The case carries a mower's wheel motor and the inner bearings of its two-stage gearing. Datum: wheel axis and the bracket's face; z runs outboard, y up.

- Bracket: M8 bolts at (±72, 12) and (0, -67).
- Motor: axis (0, 52), pilot 30, M5 threads on a 68 circle at 45 degrees and every 90, flange at z = 17.6 on a 0.5 gasket.
- Bearings: 35 x 10 on the wheel axis, 26 x 8 at (41.2, 43.7); outboard faces at z = 31.
- A 73.3 gear turns on the second axis, z = 33 to 41.
- Cover: joint at z = 42, M5 screws at the three M8 places and at (-38, 90), (48, 89), 4 mm dowels at (±50, -39).

The wheel pushes up with 650 N at z = 135. Grease inside, wet grass outside. 1,200 a year.

A closed shape with three axes and bosses on both sides is a casting. At 1,200 a year I choose sand-cast A356, with 5 mm walls, 1.5 degrees of draft and 2 mm radii at the floor. Seats, joint face, motor pad and feet are milled.

The outline wraps three round rooms, with lobes for screws and dowels. The second room has a radius of 39.5, so the 73.3 mm gear clears it by more than 2 mm.

Each bracket foot also takes a cover screw from the other side. The M8 hole ends at z = 22 and the M5 hole at 27, so 5 mm of metal stays between them.

Only three of the motor's four threads are used. A screw at the fourth would run into the foot of the small bearing's boss. Bearing seats are 0.01 over size, so the outer rings slide in, and their floors are relieved under the inner rings.

The part in CadQuery (millimetres):

```python
"""Gearcase. With stock: the casting, before it is machined."""

import math
import cadquery as cq

CLEAR = {3: 3.4, 4: 4.5, 5: 5.5, 6: 6.6, 8: 9, 10: 11}  # clearance holes
PITCH = {3: 0.5, 4: 0.7, 5: 0.8, 6: 1, 8: 1.25, 10: 1.5, 12: 1.75}
MOTOR_RISE = 52
MOTOR_PILOT, MOTOR_PCD, MOTOR_SCREW_ANGLES = 30, 68, (45, 135, 225)
PINION_TEETH = 12
FIRST_MODULE, FIRST_TEETH = 1, 72
SECOND_MODULE, SECOND_TEETH = 1.25, 84
FIRST_CENTRES = FIRST_MODULE * (PINION_TEETH + FIRST_TEETH) / 2
SECOND_CENTRES = SECOND_MODULE * (PINION_TEETH + SECOND_TEETH) / 2
COUNTER_Y = (SECOND_CENTRES**2 - FIRST_CENTRES**2 + MOTOR_RISE**2) / (2 * MOTOR_RISE)
COUNTER = (math.sqrt(SECOND_CENTRES**2 - COUNTER_Y**2), COUNTER_Y)
MOTOR_AT = (0, MOTOR_RISE)
CASE_ROOMS = [((0, 0), 56), (COUNTER, 39.5), (MOTOR_AT, 48.5)]
CASE_WALL, CASE_DRAFT, CASE_BLEND, EAR_BLEND, CAST_R = 5, 1.5, 7, 14, 2
MOUNTS, MOUNT_R, MOUNT_THREAD = [(72, 12), (-72, 12), (0, -67)], 13, 16
EARS, DOWELS, EAR_R = [(-38, 90), (48, 89)], [(-50, -39), (50, -39)], 7
COVER_SCREWS = MOUNTS + EARS
COVER_THREAD = 12
DOWEL_D = 4
DOWEL_DEPTH = 7
DOWEL_GRIP = 0.02
MOTOR_SCREWS = [(MOTOR_PCD / 2 * math.cos(math.radians(a)), MOTOR_RISE + MOTOR_PCD / 2 * math.sin(math.radians(a))) for a in MOTOR_SCREW_ANGLES]
MOTOR_FACE, CASE_BACK, CASE_FLOOR, CASE_BOSS, CASE_FACE = 18, 19, 24, 31, 42
MOTOR_PAD_D, SPOT_D, SPOT_DEPTH = 100, 10, 1.5
COUNTER_BEARING = (10, 26, 8)
INNER_BEARING = (17, 35, 10)
SEAT_WALL, SEAT_RELIEF, SEAT_PLAY = 5, 1, 0.01  # metal round a bearing; the floor is relieved under its inner ring; H7, so that the outer ring slides in


def lobes(face, circles, blend):
    """The outline round circles (centre, radius), taken anticlockwise, with a hollow blend from each to the next."""
    blends = []
    for (a, ra), (b, rb) in zip(circles, circles[1:] + circles[:1]):
        a, b = cq.Vector(*a), cq.Vector(*b)
        way, apart = (b - a).normalized(), (b - a).Length
        along = ((ra + blend) ** 2 - (rb + blend) ** 2 + apart**2) / (2 * apart)
        centre = a + way * along + cq.Vector(way.y, -way.x) * math.sqrt((ra + blend) ** 2 - along**2)
        blends.append((a + (centre - a).normalized() * ra, b + (centre - b).normalized() * rb))
    start = blends[0][0]
    shape = face.moveTo(start.x, start.y)
    for (_, after), (end, _) in zip(blends, blends[1:] + blends[:1]):
        shape = shape.radiusArc(after, blend).tangentArcPoint(end, relative=False)
    return shape.close()


def case_outline(face):
    """The joint face of gearcase, gasket and cover."""
    wheel, counter, motor = [(p, r + CASE_WALL) for p, r in CASE_ROOMS]
    mounts, ears, dowels = [(p, MOUNT_R) for p in MOUNTS], [(p, EAR_R) for p in EARS], [(p, EAR_R) for p in DOWELS]
    return lobes(face, [wheel, mounts[2], wheel, dowels[1], wheel, mounts[0], counter, ears[1], motor, ears[0], motor, mounts[1], wheel, dowels[0]], EAR_BLEND)


def bearing_seats():
    """Axis and bearing of the two seats in the gearcase."""
    return [((0, 0), INNER_BEARING), (COUNTER, COUNTER_BEARING)]


def boss(at, d, low, high, draft=2):
    """A cast boss that is d across at its top, with a fillet at its foot."""
    foot = d + 2 * (high - low) * math.tan(math.radians(draft))
    rim = foot + 3 * CAST_R
    return (
        cq.Workplane("XZ", origin=(*at, 0))
        .polyline([(0, low - 1), (rim / 2, low - 1), (rim / 2, low), (foot / 2, low), (d / 2, high), (0, high)])
        .close()
        .revolve(360, (0, 0, 0), (0, 1, 0))
        .faces("%CONE")
        .edges("%CIRCLE")
        .fillet(CAST_R)
    )


stock = 0

face = cq.Workplane("XY", origin=(0, 0, CASE_FACE + stock))
case = case_outline(face).extrude(CASE_BACK - CASE_FACE - stock, taper=CASE_DRAFT)
for x, y in MOUNTS:
    case = case.union(cq.Solid.makeCone(MOUNT_R - 1.3 - stock / 38, MOUNT_R - 0.8, CASE_BACK + stock, cq.Vector(x, y, -stock)))
for at, r in ((MOTOR_AT, MOTOR_PAD_D / 2), ((0, 0), INNER_BEARING[1] / 2 + SEAT_WALL)):
    case = case.union(cq.Solid.makeCone(r - 0.5 * stock, r + 0.5, CASE_BACK - MOTOR_FACE + stock, cq.Vector(*at, MOTOR_FACE - stock)))
case = case.cut(lobes(face, CASE_ROOMS, CASE_BLEND).extrude(CASE_FLOOR - CASE_FACE - stock, taper=CASE_DRAFT))
case = case.faces("|Z").faces(">Z[-2]").edges().fillet(CAST_R)
for at, (_, outer, width) in bearing_seats():
    case = case.union(boss(at, outer + 2 * SEAT_WALL, CASE_FLOOR, CASE_BOSS, 5))
    if stock:
        case = case.cut(cq.Solid.makeCone(outer / 2 - 3, outer / 2 - 2, CASE_BOSS - CASE_FLOOR - 1, cq.Vector(*at, CASE_FLOOR + 1)))
if not stock:
    for at, (bore, outer, width) in bearing_seats():
        case = (
            case.copyWorkplane(cq.Workplane("XY", origin=(0, 0, CASE_BOSS)))
            .pushPoints([at])
            .cboreHole(outer - 6, outer + SEAT_PLAY, width, width + SEAT_RELIEF / 2)
            .cut(cq.Solid.makeCone(outer / 2, outer / 2 + 0.5, 0.5, cq.Vector(*at, CASE_BOSS - 0.5)))
        )
    case = (
        case.copyWorkplane(cq.Workplane("XY", origin=(0, 0, CASE_FLOOR)))
        .pushPoints([MOTOR_AT])
        .hole(MOTOR_PILOT, CASE_FLOOR)
        .pushPoints(MOTOR_SCREWS)
        .cboreHole(CLEAR[5], SPOT_D, SPOT_DEPTH, CASE_FLOOR)
    )
    case = (
        case.copyWorkplane(cq.Workplane("XY", origin=(0, 0, CASE_FACE)))
        .pushPoints(COVER_SCREWS)
        .cboreHole(5 - PITCH[5], 5, COVER_THREAD, COVER_THREAD + 3)
        .pushPoints(DOWELS)
        .hole(DOWEL_D - DOWEL_GRIP, DOWEL_DEPTH + 1)
    )
    case = case.cut(cq.Workplane("XY").pushPoints(MOUNTS).circle(8 / 2).extrude(MOUNT_THREAD + 2))
    case = case.cut(cq.Workplane("XY").pushPoints(MOUNTS).circle(6.8 / 2).extrude(MOUNT_THREAD + 6))

result = case
```
